This cover closes the front of a wind turbine's generator and carries the front bearing. Distances run forward from the housing's front face.

- Housing: 144 mm bore, 152 mm outside, fins beyond. The stator ends at -9 mm, may be 0.5 mm too long, and must not creep forward.
- Its end turns are 133 mm across at the stator and 128 mm from -2 to +9 mm. Keep 2 mm away.
- Bearing 6206 (30 x 62 x 16), from +16 to +32 mm, held both ways.
- A turning sleeve, 46.4 mm across to +36 mm and 51.4 mm to a flinger at +43 mm. IP54, but nothing may rub.
- Four M6 bolts on a 165 mm circle run back between the fins, with 5.8 kN each.
- Thrust 500 N rearward in the worst gust; a swing of 140 N m over 154 mm between bearings adds 0.9 kN sideways.
- The 1 mm magnet gap must stay even.
- 1,500 a year.

Bearing seat, spigot and bolt lugs belong in one stiff piece. At 1,500 a year a gravity die pays, so I cast it in A356 and turn the fits. Spigot and bearing seat are turned in one chucking, which keeps the magnet gap even.

The 143.96 mm spigot reaches 8.3 mm into the housing. It leaves the stator 0.7 mm, enough for one extra lamination, and stops it from creeping. A groove in the spigot takes an O-ring.

The bearing sits between a shoulder and a circlip groove; the circlip takes the rearward thrust. In front, bores of 47 and 52 mm surround the sleeve with 0.3 mm of air. This stepped gap, filled with grease, keeps rain out without drag.

The bolts pull outside the housing's edge, so the lugs bend. With 11 mm of thickness they see 5.8 kN x 6.5 mm / 560 mm³ = 67 MPa.

The front wall is 4.5 mm. Four inner ribs brace the bearing's boss and end 4 mm before the end turns.

The model, in CadQuery:

```python
"""Front cover. z = 0 is the face that bears on the housing."""

import cadquery as cq

BEARING_FIT = 0.016
SLIP = 0.04
DEBURR, EDGE_BREAK, LEAD_IN = 0.3, 0.5, 1
DRAFT, CAST_R, CAST_ROOT_R, CAST_EDGE_R = 1, 2, 3, 1.5
FRONT_BEARING = (30, 62, 16)
COVER_CLIP = (65, 55, 2, 2.15)
HOUSING_X = 64
HOUSING_L = 152
SEAT_D = 144
COVER_X = HOUSING_X + HOUSING_L
TIE_BOLTS = 4
TIE_PCD = 165
SPIGOT_L, SPIGOT_BORE = 8, 135
ORING_ROOT = 140.8
ORING_GROOVE = 2.5
SPIGOT_D = SEAT_D - SLIP
CORE_X = 97
CORE_L = 110
END_TURN_NECK = 7
CORE_STOP_BORE, CORE_END_PLAY = 137, 0.7  # the stack may be a lamination too long
FRONT_BEARING_X = 232
COVER_D, COVER_CUP_D, COVER_FACE_D, COVER_L, COVER_EDGE_R = 154, 146, 142, 30, 6
COVER_LUG_R, COVER_LUG_W, COVER_LUG_T, COVER_LUG_FLARE, COVER_LUG_CORNER = 89.5, 19, 11, 6, 3
COVER_WALL, COVER_NOSE_X, COVER_BOSS_X, COVER_LIP_BORE = 4.5, 258, 225, 47
COVER_BOSS_D, COVER_NOSE_D, COVER_RIBS, COVER_RIB_T, COVER_RIB_X = 75, 61, 4, 4.5, 229
COVER_STOP_X, COVER_SKIRT_X = CORE_X + CORE_L + CORE_END_PLAY, CORE_X + CORE_L + END_TURN_NECK
LABYRINTH_D = 52
LABYRINTH_L = 7
CLEARANCE = {4: 4.5, 5: 5.5, 6: 6.6, 8: 8.5, 10: 11}


def outline(corners):
    """A polygon through corners (u, v) or (u, v, radius)."""
    points = [corner[:2] for corner in corners]
    sketch = cq.Sketch().polygon(points + points[:1])
    for u, v, *radius in corners:
        if radius:
            sketch = sketch.vertices(cq.selectors.NearestToPointSelector((u, v, 0))).fillet(radius[0]).reset()
    return sketch


def ring(bore, outside, start, length):
    return cq.Workplane("XY", origin=(0, 0, start)).circle(outside / 2).circle(bore / 2).extrude(length)


spigot, rim, seat = SPIGOT_D / 2, COVER_D / 2, (FRONT_BEARING[1] - BEARING_FIT) / 2
stop, relief, mouth, bearing, nose = (x - COVER_X for x in (COVER_STOP_X, COVER_SKIRT_X, COVER_BOSS_X, FRONT_BEARING_X, COVER_NOSE_X))
lip, seal, snout, skirt, land = COVER_LIP_BORE / 2, LABYRINTH_D / 2, COVER_NOSE_D / 2, SPIGOT_BORE / 2, CORE_STOP_BORE / 2
shoulder, boss, cup, ceiling = bearing + FRONT_BEARING[2], COVER_BOSS_D / 2, COVER_CUP_D / 2, COVER_L - COVER_WALL

# Flange with its lugs
lug_root = (rim - COVER_LUG_FLARE, COVER_LUG_W / 2 + COVER_LUG_FLARE)
lug_tip = (COVER_LUG_R, COVER_LUG_W / 2)
lug = [(lug_root[0], -lug_root[1]), (lug_tip[0], -lug_tip[1]), lug_tip, lug_root, (lug_root[0], -lug_root[1])]
flange = cq.Sketch().circle(rim)
for k in range(TIE_BOLTS):
    flange = flange.polygon(lug, angle=k * 360 / TIE_BOLTS)
flange = flange.clean().vertices(">X or <X or >Y or <Y").fillet(COVER_LUG_CORNER).reset()

cover = (
    cq.Workplane("XY")
    .placeSketch(flange)
    .extrude(COVER_LUG_T, taper=2 * DRAFT)
    .faces(">Z")
    .workplane(origin=(0, 0, 0))
    .hole(2 * (cup - 3))
)

# Half the section of the cover: (radius, z) or (radius, z, corner radius)
section = outline([
    # Spigot, which also stops the stator
    (skirt, relief), (land, relief + skirt - land), (land, stop), (spigot - EDGE_BREAK, stop), (spigot, stop + LEAD_IN), (spigot, 0),
    # Outside
    (cup + 3, 0), (cup + 3, COVER_LUG_T), (cup, COVER_LUG_T, CAST_R), (COVER_FACE_D / 2, COVER_L, COVER_EDGE_R), (boss, COVER_L + 1, CAST_R),
    (boss - 0.5, shoulder + COVER_WALL, CAST_ROOT_R), (snout + 0.3, shoulder + COVER_WALL, CAST_R), (snout, nose),
    # Steps of the labyrinth, and the seat of the 6206 bearing
    (seal + DEBURR, nose), (seal, nose - LEAD_IN), (seal, nose - LABYRINTH_L), (lip, nose - LABYRINTH_L),
    (lip, shoulder), (seat, shoulder), (seat, mouth + LEAD_IN), (seat + LEAD_IN, mouth),
    # Inside
    (boss - 1, mouth, CAST_EDGE_R), (boss, ceiling + 1, CAST_ROOT_R), (skirt - 1.2, ceiling, CAST_ROOT_R),
])
cover = cover.union(cq.Workplane("XZ").placeSketch(section).revolve(360, (0, 0, 0), (0, 1, 0)))

# Ribs from the bearing's boss toward the lugs
root, crest, edge = COVER_RIB_T / 2, COVER_RIB_T / 2 - 0.7, COVER_RIB_X - COVER_X
rib = (
    cq.Workplane("YZ", origin=(boss - 3, 0, 0))
    .placeSketch(outline([(-crest, edge, 1.2), (crest, edge, 1.2), (root, ceiling + CAST_R), (-root, ceiling + CAST_R)]))
    .extrude(cup - boss - 1)
)
for k in range(COVER_RIBS):
    cover = cover.union(rib.rotate((0, 0, 0), (0, 0, 1), k * 360 / COVER_RIBS))


def at_rib_root(e):
    """Whether an edge is where a rib meets the boss, the ceiling or the skirt."""
    center = e.Center()
    across, along = sorted((abs(center.x), abs(center.y)))
    return (
        e.geomType() != "LINE"
        and across < COVER_RIB_T / 2 + 0.1
        and boss - 1 < along < cup - 3
        and edge - 0.1 < center.z < ceiling + 1
    )


cover = cover.edges().filter(at_rib_root).fillet(CAST_R)

# Grooves of the O-ring and of the bearing's clip
cover = cover.cut(ring(ORING_ROOT, SEAT_D + 2, -(SPIGOT_L + ORING_GROOVE) / 2, ORING_GROOVE))
cover = cover.cut(ring(COVER_CLIP[1], COVER_CLIP[0], bearing - COVER_CLIP[3], COVER_CLIP[3]))

# Holes of the tie bolts
cover = cover.cut(
    cq.Workplane("XY")
    .polarArray(TIE_PCD / 2, 0, 360, TIE_BOLTS)
    .circle(CLEARANCE[6] / 2)
    .extrude(COVER_LUG_T)
)

result = cover
```
